A small classroom robot turns by scrubbing its wheels sideways, and each needs a tyre that grips hard floors and short carpet with the axle 33.5 mm above the floor. The rim offers two seats, 51.4 mm across, between 9.0 and 11.4 mm from its middle plane, outside them lips 54 mm across that end at 13 mm, and a well 47.8 mm across between the seats. Parts of the chassis pass 2 mm inboard of the rim; the load is 2.5 N, or 5 N when the chassis rocks, and 12,000 tyres a year are fitted by stretching, without glue.

Natural rubber gives the grip and the stretch that this job needs. The tyre is a hollow shell with a 2.2 mm wall, pressed round a core. To come off, its 50 mm beads must pass the core's 61 mm, a stretch of 22 %, which cured rubber allows.

The bead bore is 2.5 % smaller than the seats, so the tyre clamps itself between the lips. Its sides end flush with the rim at 26 mm wide, clear of the chassis.

The tread is 67 mm across. It has six rows of 28 low blocks, 0.8 mm high, so they do not fold over when the wheel scrubs. The rows are staggered, so that blocks meet the floor in turn. The middle is 0.6 mm lower in radius than the shoulders, and under light load the shoulders carry first.

CAD program (FreeCAD, mm):

```python
"""Tyre. A hollow shell. Its beads are moulded under size, and are stretched on the rim's seats between the lips."""

import math

import FreeCAD as App
import Part
from FreeCAD import Vector

WHEEL_D, WHEEL_W = 67, 26
END_PLAY = 0.1
LIP_R = 27
LIP_T = 1.6
BEAD_R = 25.7
LIP_EDGE = 0.7
TREAD_H, TREAD_HOLLOW, TYRE_SHOULDER, BLOCKS, BLOCK_L = 0.8, 0.6, 1.8, 28, 5.8
SHOULDER_EDGE = 11.5  # where the outer blocks slope off
CROWN_RIB = (0.6, 0.25)  # width and height, in the middle groove
TYRE_WALL, BEAD_T, BEAD_STRETCH, INNER_CORNER = 2.2, 2, 0.025, 0.7
BLOCK_ROWS = (((1, 0.5), (3.3, 1.3)), ((4.7, 1.1), (7.2, 0.3)), ((8.5, -0.2), (12.2, -0.5)))  # each edge: across, stagger

ORIGIN, AXIS = Vector(0, 0, 0), Vector(0, 0, 1)


def tread_radius(z):
    """The tread is highest at its shoulders and a little hollow between them."""
    return WHEEL_D / 2 - TREAD_HOLLOW * (1 - (z / SHOULDER_EDGE) ** 2)


def tread_blocks():
    """One pitch of the tread: six blocks along a wavy line."""
    # drawn at -x, so that the seam of the turned body stays clear of the blocks
    arc = Part.Arc(*[Vector(-tread_radius(z), 0, z) for z in (-SHOULDER_EDGE, 0, SHOULDER_EDGE)]).toShape()
    foot = WHEEL_D / 2 - TYRE_SHOULDER
    outline = [(WHEEL_D / 2, SHOULDER_EDGE), (foot, WHEEL_W / 2), (0, WHEEL_W / 2),
               (0, -WHEEL_W / 2), (foot, -WHEEL_W / 2), (WHEEL_D / 2, -SHOULDER_EDGE)]
    sides = Part.makePolygon([Vector(-r, 0, z) for r, z in outline])
    envelope = Part.Face(Part.Wire([arc] + sides.Edges)).revolve(ORIGIN, AXIS, 360)

    base = tread_radius(0) - 2 * TREAD_H
    blocks = []
    for way in (1, -1):
        for (near, lead), (far, lag) in BLOCK_ROWS:
            corners = ((lead - BLOCK_L / 2, near), (lead + BLOCK_L / 2, near), (lag + BLOCK_L / 2, far), (lag - BLOCK_L / 2, far))
            points = [Vector(base, way * along, way * across) for along, across in corners]
            block = Part.Face(Part.makePolygon(points + points[:1])).extrude(Vector(TREAD_HOLLOW + 3 * TREAD_H, 0, 0))
            blocks += block.common(envelope).Solids
    return blocks


edge, bead = WHEEL_W / 2, WHEEL_W / 2 - LIP_T
crown, shoulder = tread_radius(0) - TREAD_H, tread_radius(edge) - TREAD_H
bore, lip, roof = BEAD_R * (1 - BEAD_STRETCH), LIP_R + END_PLAY, tread_radius(bead) - TREAD_H - TYRE_WALL

# The hollow between the blocks is an arc through the crown and both shoulders
hollow = shoulder - crown
arc_r = (hollow ** 2 + edge ** 2) / (2 * hollow)
arc_x = crown + arc_r


def floor_radius(z):
    """The tyre's outer surface between the blocks."""
    return arc_x - math.sqrt(arc_r ** 2 - z ** 2)


# Rounded shoulder: its centre, its end on the arc and its middle
round_z = edge - TYRE_SHOULDER
round_x = arc_x - math.sqrt((arc_r + TYRE_SHOULDER) ** 2 - round_z ** 2)
round_end = round_z * arc_r / (arc_r + TYRE_SHOULDER)
middle = (math.pi / 2 + math.atan2(-round_z, arc_x - round_x)) / 2
round_middle = (round_x + TYRE_SHOULDER * math.cos(middle), round_z + TYRE_SHOULDER * math.sin(middle))

rib_top, rib_side = crown + CROWN_RIB[1], CROWN_RIB[0] / 2
wall = [(round_x, edge), (lip + LIP_EDGE, edge), (lip, edge - LIP_EDGE), (lip, bead + END_PLAY), (bore, bead), (bore, bead - BEAD_T), (lip + LIP_EDGE, bead - BEAD_T),
        (LIP_R + BEAD_T, edge - TYRE_WALL), (roof - INNER_CORNER, edge - TYRE_WALL), (roof, edge - TYRE_WALL - INNER_CORNER)]


def half_section(way):
    """The edges of one side of the section, from the rib over the shoulder to the roof."""
    rib = Part.makeLine(Vector(rib_top, 0, way * rib_side), Vector(floor_radius(rib_side), 0, way * rib_side))
    floor = Part.Arc(*[Vector(floor_radius(z), 0, way * z)
                       for z in (rib_side, (rib_side + round_end) / 2, round_end)]).toShape()
    rounding = Part.Arc(Vector(floor_radius(round_end), 0, way * round_end),
                        Vector(round_middle[0], 0, way * round_middle[1]),
                        Vector(round_x, 0, way * edge)).toShape()
    return [rib, floor, rounding] + Part.makePolygon([Vector(r, 0, way * z) for r, z in wall]).Edges


inside = Part.Arc(Vector(wall[-1][0], 0, wall[-1][1]),
                  Vector(crown - TYRE_WALL, 0, 0),
                  Vector(wall[-1][0], 0, -wall[-1][1])).toShape()
rib_face = Part.makeLine(Vector(rib_top, 0, -rib_side), Vector(rib_top, 0, rib_side))

section = Part.Wire(half_section(1) + [inside] + half_section(-1)[::-1] + [rib_face])
tyre = Part.Face(section).revolve(ORIGIN, AXIS, 360)

blocks = tread_blocks()
tread = [block.rotated(ORIGIN, AXIS, i * 360 / BLOCKS) for i in range(BLOCKS) for block in blocks]

result = tyre.multiFuse(tread)
Part.show(result)
```
